- In the air cylinder of a spot welding gun, this piece ties the piston to its rod when the gun opens.
- Datum: the piston's front face, 99.8 mm across, square to the rod. It has four M5 threads, 9 mm deep, on a 43 mm circle.
- The rod is 20 mm across. A split steel ring, 33.7 mm outside and 4 mm thick, sits in its groove and lies on the datum face. Its two halves are loose until this piece holds them in.
- Opening pull: 1,130 N at 1.5 bar; 5,650 N if the regulator sticks at 7.5 bar.
- If the gun closes without electrodes, a plastic stop tube, 22 mm inside and 30 outside, meets this piece with 5,650 N.
- Dry compressed air. Yearly need: 60.

Two jobs: hold the ring's halves in their groove, and pull on them from the front. A round cap with a recess does both. The recess is 34 mm across and 4 mm deep, so the ring just fits. The ring is cut from sheet, whose thickness scatters, so the cap lies on the ring or on the piston, seldom on both. When the stop tube strikes, a full ring passes the load straight from the cap into the piston; over a thin one, the lip in front of it bends and carries the load out to the cap's rim.

The lip in front of the ring is 4 mm thick. At 5,650 N it shears over 2π x 17 x 4 = 427 mm², or 13 MPa, but bending asks more of it. With the whole load at the bore's edge, 6.75 mm inside the recess's wall, that is 6 x 5,650 x 6.75 / (2π x 17 x 4²) = 134 MPa. 6061-T6 yields at about 275 MPa, so it bears this twice over, and keeps the ram light. The stop tube's 5,650 N lands nearer the wall and bends the lip less.

The bore is 20.5 mm and clears the rod. At 54 mm across, the cap carries the heads of four M5 screws on the 43 mm circle, and these stay outside the stop tube's 30 mm. It is turned from bar, then drilled 5.5 mm for the screws.

The part in FreeCAD (millimetres):

```python
"""Piston cap. Keeps the split ring's halves in their groove, and draws the rod back."""

import math

import FreeCAD as App
import Part
from FreeCAD import Vector

CLEAR = {2.5: 2.9, 3: 3.4, 4: 4.5, 5: 5.5, 6: 6.6, 8: 9, 10: 11, 12: 13.5}
LEAD = 0.4
ROD_R = 10
SPLIT_RING, PISTON_CAP, PISTON_SCREW_R = (8.5, 17, 4), (27, 8), 21.5  # groove's radius, outside radius, thickness; radius, thickness


def turn(points):
    """Revolves corners (radius, z) about Z."""
    corners = [Vector(u, 0, v) for u, v in points]
    face = Part.Face(Part.makePolygon(corners + corners[:1]))
    return face.revolve(Vector(0, 0, 0), Vector(0, 0, 1), 360)


def circle(r, count, z=0):
    """Places on a bolt circle; the first lies half a step from x."""
    angles = [math.radians((180 + 360 * k) / count) for k in range(count)]
    return [Vector(r * math.cos(a), r * math.sin(a), z) for a in angles]


def drilled(shape, places, d, thick, above=0.2):
    """Drills through the thickness below each place."""
    length = thick + 2 * above
    return shape.cut([Part.makeCylinder(d / 2, length, p - Vector(0, 0, thick + above)) for p in places])


def piston_screws(z):
    return circle(PISTON_SCREW_R, 4, z)


(r, thick), (_, room, deep) = PISTON_CAP, SPLIT_RING
part = turn([
    (room + LEAD, 0),
    (r, 0),
    (r, thick - LEAD),
    (r - LEAD, thick),
    (ROD_R + 0.25, thick),
    (ROD_R + 0.25, deep),
    (room, deep),
    (room, LEAD),
])
part = drilled(part, piston_screws(thick), CLEAR[5], thick)

result = part
Part.show(result)
```
